A 3 inch loudspeaker sits inside a desk robot's base and speaks out through the rear left corner. Design the piece that holds it and keeps the sound from the back of the cone away from the front.

The speaker: 78 square flange, 73 cut-out, four holes 63 apart both ways, 34 deep behind the flange, 180 g. Its flange is centred at (−64, 41, 40.3) from the pan axis and the desk, faces the rear turned 35° to the left, and looks up by 24°.

The shell round it is 2.4 thick, 220 by 160 outside with 58 corners at z = 7. Its back leans in by 17.9° and its sides by 9.2°, up to a rounded shoulder near z = 75. The floor's top is at z = 7. M3 screws come up through it at (−31.8, 64.8) and (−97.3, 18.9), and it has a pocket 56 by 8 and 2.8 deep under the flange's lower edge, which runs into another, 28 by 40 and as deep, under the magnet. The shell is lowered over everything afterwards. 100 a year.

If front and back of the cone share the same air, they cancel each other's bass. A plate across the whole corner parts them, so its outline is the shell's inside at that angle, drawn in by 0.6 mm. That gap lets the shell pass as it comes down and allows for print scatter; it leaks a little sound, which I accept.

The plate is 3 mm thick with a 73 mm hole. That is thin for screws, so a 7 mm boss stands behind each of the four flange holes and gives them 6 mm of depth. At the bottom the plate runs on as a tongue into the floor's pocket, with 0.2 mm play under it and at each end. This closes the lower edge and locates the piece sideways. Fore and aft the pocket is wider than the tongue, and the floor's screws locate it. Two feet, 9 mm wide, take threaded inserts for the floor's screws.

An outline like this suits printing. It lies on the face that takes the flange, so the speaker gets a flat seat and bosses and feet grow upward. PETG is enough for 180 g.

The model, in CadQuery:

```python
"""Speaker baffle. Closes off the base's rear left corner, so that the cone's front is parted from its back; its tongue keys into the floor.

The origin is the middle of the flange's seat, not the pan axis and the desk: z points out of the front face, and x down along the plate.
"""

import math
import cadquery as cq

WALL = 2.4
SLIP = 0.2  # a side, where a part is pushed into a print
INSERT_D = 4
INSERT_HOLE = 7.5
INSERT_LEAD = 0.3
BOSS_D = 9
SMALL_PILOT_L = 6
FLOOR_Z = 3
FLOOR_T = 4
DECK_Z = FLOOR_Z + FLOOR_T
SEAM_Z = 109
BASE_FOOT = (110, 80, 22, DECK_Z)  # half width, half depth, half length of the flat at each end, height
BASE_SHOULDER = (99, 58, 3, 75)
BASE_THROAT = (32, 29.5, 0.3, 86)
BASE_COLLAR = (27.8, 27.8, 0.1, SEAM_Z)
EDGE_DOWN, EDGE_IN = 0.17, 0.16  # shares of the wall and of the shoulder that the rounded edge takes
BASE_LEAN = math.degrees(math.atan((BASE_FOOT[1] - BASE_SHOULDER[1]) / (BASE_SHOULDER[3] - DECK_Z)))
SPEAKER_AT, SPEAKER_Z, SPEAKER_TURN, SPEAKER_LEAN = (-64, 41), 40.3, 35, 24  # it speaks up and out through the rear left corner
BAFFLE_T, BAFFLE_GAP, BAFFLE_FEET = 3, 0.6, [(-40, 1), (40, 1)]
TROUGH, TROUGH_Z = [(28, 40, -3.5), (56, 8, 14.5)], 4.2  # width, length and place of the pockets that the speaker's magnet and rim dip into
SPEAKER_W = 78  # frame's width, both ways
SPEAKER_CUT = 73  # cut-out
SPEAKER_PITCH = 63  # between the screw holes, both ways


def sin(degrees):
    return math.sin(math.radians(degrees))


def cos(degrees):
    return math.cos(math.radians(degrees))


SPEAKER_PLAN = cq.Location((*SPEAKER_AT, 0), (0, 0, 1), SPEAKER_TURN)
SPEAKER = (
    SPEAKER_PLAN
    * cq.Location((0, 0, SPEAKER_Z), (1, 0, 0), SPEAKER_LEAN - 90)
    * cq.Location((0, 0, 0), (0, 0, 1), 90)
)
SPEAKER_SCREWS = [(x * SPEAKER_PITCH / 2, y * SPEAKER_PITCH / 2) for x in (-1, 1) for y in (-1, 1)]


def between(a, b, share):
    return tuple(u + (v - u) * share for u, v in zip(a, b))


def rounded_rect(width, length, radius, z):
    face = cq.Face.makePlane(length, width)
    return face.fillet2D(radius, face.Vertices()).moved(cq.Location((0, 0, z))).outerWire()


def base_skin(wall=0):
    """The leaning wall, the rounded edge and the concave flare as one loft; with wall, the room inside it."""
    level = wall / cos(BASE_LEAN)
    foot, shoulder, throat, collar = [(a - level * inward, b - level * inward, flat, z - wall * down) for (a, b, flat, z), inward, down in
                                      ((BASE_FOOT, 1, 0), (BASE_SHOULDER, 1 - 1.15 * sin(BASE_LEAN), 1.15), (BASE_THROAT, 1, 1.15), (BASE_COLLAR, 1, 0))]
    wall_top, edge_top = between(shoulder, foot, EDGE_DOWN), between(shoulder, throat, EDGE_IN)
    rows = [between(foot, wall_top, k / 9) for k in range(9)]
    for start, corner, end, steps in ((wall_top, shoulder, edge_top, 4), (edge_top, throat, collar, 11)):
        rows += [between(between(start, corner, k / steps), between(corner, end, k / steps), k / steps) for k in range(steps)]
    wires = [rounded_rect(2 * a, 2 * b, b - flat, z) for a, b, flat, z in rows + [collar]]
    return cq.Workplane(obj=cq.Solid.makeLoft(wires))


room = base_skin(WALL + BAFFLE_GAP)
for width, length, y in TROUGH:
    pocket = (
        cq.Workplane("XY", origin=(0, y, TROUGH_Z + SLIP))
        .box(width - 2 * SLIP, length - 2 * SLIP, FLOOR_T, centered=(True, True, False))
        .edges("|Z")
        .fillet(1)
    )
    room = room.union(cq.Workplane(obj=pocket.val().moved(SPEAKER_PLAN)))
inside = room.val().moved(SPEAKER.inverse)

# both faces of the plate stay inside the shell
front, back = [
    cq.Face.makePlane(600, 600).intersect(inside.moved(cq.Location((0, 0, depth))))
    for depth in (0, BAFFLE_T)
]
plate = cq.Workplane(obj=front.intersect(back)).faces().extrude(-BAFFLE_T, combine=False)

insert_hole = (
    cq.Workplane("XZ")
    .polyline([
        (0, 0),
        (INSERT_D / 2 + INSERT_LEAD, 0),
        (INSERT_D / 2, INSERT_LEAD),
        (INSERT_D / 2, INSERT_HOLE),
        (0, INSERT_HOLE),
    ])
    .close()
    .revolve(360, (0, 0), (0, 1))
)

feet = (
    cq.Workplane("XY")
    .pushPoints([((1.5 * BOSS_D + SPEAKER_W) / 2, side) for side, _ in BAFFLE_FEET])
    .rect(SPEAKER_W - 1.5 * BOSS_D, BOSS_D)
    .extrude(-2 * BOSS_D)
)
baffle = (
    cq.Workplane("XY")
    .pushPoints(SPEAKER_SCREWS)
    .circle((BOSS_D - 2) / 2)
    .extrude(-SMALL_PILOT_L)
    .union(feet)
    .intersect(cq.Workplane(obj=inside))
    .union(plate)
    .cut(cq.Workplane("XY").circle(SPEAKER_CUT / 2).extrude(-BAFFLE_T))
    .cut(cq.Workplane("XY").pushPoints(SPEAKER_SCREWS).circle(2.3 / 2).extrude(-SMALL_PILOT_L))
)
for x, y in BAFFLE_FEET:
    place = SPEAKER.inverse * SPEAKER_PLAN * cq.Location((x, y, DECK_Z))
    baffle = baffle.cut(cq.Workplane(obj=insert_hole.val().moved(place)))

result = baffle
```
